A drone's arm folds by hand through 90° on this pin, which in flight holds the arm's root against 2.4 kN of horizontal pull, amid farm chemicals. It passes two outer cheeks, each 7.8 mm thick with a 6 mm hole and outer faces 46 mm apart, and a 28 mm wide root centred between them with the same hole, leaving 1.2 mm on each side, which a squeezed rubber friction washer with a 6.4 mm hole fills. It must not work its way out, yet has to come out when an arm is replaced; 1,500 a year.

Each side of the pin carries 1.2 kN. With about 4 mm between the centres of pressure in cheek and root, that bends it with 4.8 N m. On a 5.96 mm pin (20.8 mm³) this is some 230 MPa, repeated with every change of thrust. Soft stainless would be near its yield, so I use 420, hardened, ground to size and passivated. The hard surface also resists wear from folding.

The diameter leaves 0.04 mm in the 6 mm holes, enough to turn by hand with little rattle.

The pin is 46 mm long, flush with the cheeks, and tapped M4 at both ends. Button heads 7.6 mm across cover the 6 mm holes and keep it in; taking one out frees it. Both screws are set with medium threadlocker, as the rotors' vibration and the folding would work dry ones loose. The threads are 6.2 mm deep and end 1.6 mm short of the cheeks' inner faces, so the pin is solid where it bends most.

CAD program (CadQuery, mm):

```python
"""Pivot pin."""

import cadquery as cq

PIN_D = 5.96
PIN_THREAD = 6.2
PIN_L = 46

d = PIN_D
length = PIN_L
thread = 4
depth = PIN_THREAD

result = (
    cq.Workplane("XY")
    .circle(d / 2)
    .extrude(length)
    .faces("<Z or >Z")
    .edges()
    .chamfer(0.3)
    .cut(cq.Workplane("XY").circle(thread / 2).extrude(depth))
    .cut(cq.Workplane("XY", origin=(0, 0, length)).circle(thread / 2).extrude(-depth))
)
```
